Under each front corner of a floor robot a three-armed side brush turns at 150 rpm, and this hub joins its rubber arms to the drive. Heights are from the floor, on the spindle's axis. The spindle ends in a flat-sided spigot, 6 by 4.8 mm, from a shoulder at z 16.05 down to z 8.8, with a pilot hole for a 2.2 mm screw from below. The arms are one rubber piece: a ring 2.4 thick with a 10.6 mm hole, and three arms 6 wide at 120 degrees, their middle at z 8.6. Torque is 0.05 N m, and 0.3 N m in a jam. A fixed collar of inner radius 13 hangs above, down to z 16. Hair, grit and wet floors are normal, and the owner changes the brush with a screwdriver. 100,000 a year.

The hub has to turn the rubber without slip and come off after years of wet grit, so it is moulded in acetal, which neither rusts nor sticks to the spindle.

It is a cup of radius 11.7 between z 5.4 and z 15.9. A sleeve in its middle, 11 across with eight small ridges, stretches the arms' ring. Three notches 6.3 wide let the arms out and drive them by their sides.

The sleeve's socket fits the spigot with 0.05 a side. In a jam the flats see about 7 MPa at their corners. The socket opens upward with the draft, so it finds the spigot easily.

The screw bears on a 1.6 mm floor, and its head ends level with the underside, so it does not catch on door bars. The lower edge is rounded. A pointed ridge runs out between two of the arms.

CAD program (CadQuery, mm):

```python
"""Brush hub."""

import math
import cadquery as cq

DRAFT = 0.6
SMALL_CLEAR = 2.5
BRUSH_Z = 8.6
BRUSH_ARM_W = 6
BRUSH_HUB_R = 11.7
BRUSH_HUB_Z = (5.4, 15.9)
BRUSH_SCREW_Z, BRUSH_RECESS = 7.2, 11
SPIGOT_X, SPIGOT_Y, SPIGOT_END, SLEEVE_R = 3, 2.4, 8.8, 5.5


def outline(*points, r):
    """A closed outline; r rounds the corners."""
    wire = cq.Wire.makePolygon([cq.Vector(*p) for p in points], close=True)
    return wire.fillet2D(r, wire.Vertices())


(low, top), r, seat, recess = BRUSH_HUB_Z, BRUSH_HUB_R, BRUSH_Z - 1.2, BRUSH_RECESS / 2

# a ridge that runs out to a point between two arms
cup = (
    cq.Workplane("XZ")
    .moveTo(r - 1.6, top - 0.5)
    .lineTo(r - 1.8, 10.2)
    .threePointArc((9.4, 8.4), (8.2, seat))
    .lineTo(0, seat)
    .lineTo(0, top)
    .close()
    .revolve(360, (0, 0), (0, 1))
)
sections = [
    outline((root, -w, z), (tip, 0, z), (root, w, z), r=0.6)
    for z, root, tip, w in ((low + 0.4, 6.4, 17.5, 3.8), (10, 8, 19.2, 7))
]
beak = cq.Workplane(obj=cq.Solid.makeLoft(sections)).cut(cup)

hub = (
    cq.Workplane("XZ")
    .moveTo(0, BRUSH_SCREW_Z)
    .lineTo(2.6, BRUSH_SCREW_Z)
    .lineTo(3.2, low + 0.8)
    .lineTo(recess - 0.8, low + 0.8)
    .lineTo(recess, low)
    .lineTo(7, low)
    .threePointArc((10.3, low + 1.4), (r, 10))
    .lineTo(r - 0.2, top - 0.5)
    .lineTo(r - 1.6, top - 0.5)
    .lineTo(r - 1.8, 10.2)
    .threePointArc((9.4, 8.4), (8.2, seat))
    .lineTo(SLEEVE_R, seat)
    .lineTo(SLEEVE_R - 0.3, top)
    .lineTo(0, top)
    .close()
    .revolve(360, (0, 0), (0, 1))
)

# a knurl that the arms' ring is stretched over
knurl_h = BRUSH_Z + 2.5 - seat
rib = cq.Solid.makeCone(0.7, 0.7 - knurl_h * math.tan(math.radians(2)), knurl_h)
knurl = (
    cq.Workplane("XY", origin=(0, 0, seat))
    .polarArray(SLEEVE_R - 0.45, 0, 360, 8)
    .eachpoint(lambda loc: rib.moved(loc))
)
hub = hub.union(knurl).union(beak.rotate((0, 0, 0), (0, 0, 1), 60))

arms = (
    cq.Workplane("XY", origin=(0, 0, top))
    .polarArray((7 + r + 1) / 2, 0, 360, 3)
    .rect(r + 1 - 7, BRUSH_ARM_W + 0.3)
    .extrude(seat - top, taper=DRAFT)
)

# the spigot's socket is to size at its floor and widens towards the top
widening = (top - SPIGOT_END) * math.tan(math.radians(DRAFT))
socket = (
    cq.Workplane("XY", origin=(0, 0, top))
    .rect(2 * (SPIGOT_X + 0.05 + widening), 2 * (SPIGOT_Y + 0.05 + widening))
    .extrude(SPIGOT_END - top, taper=DRAFT)
)

screw = cq.Workplane("XY", origin=(0, 0, low)).circle(SMALL_CLEAR / 2).extrude(top - low)

result = hub.cut(arms).cut(socket).cut(screw)
```
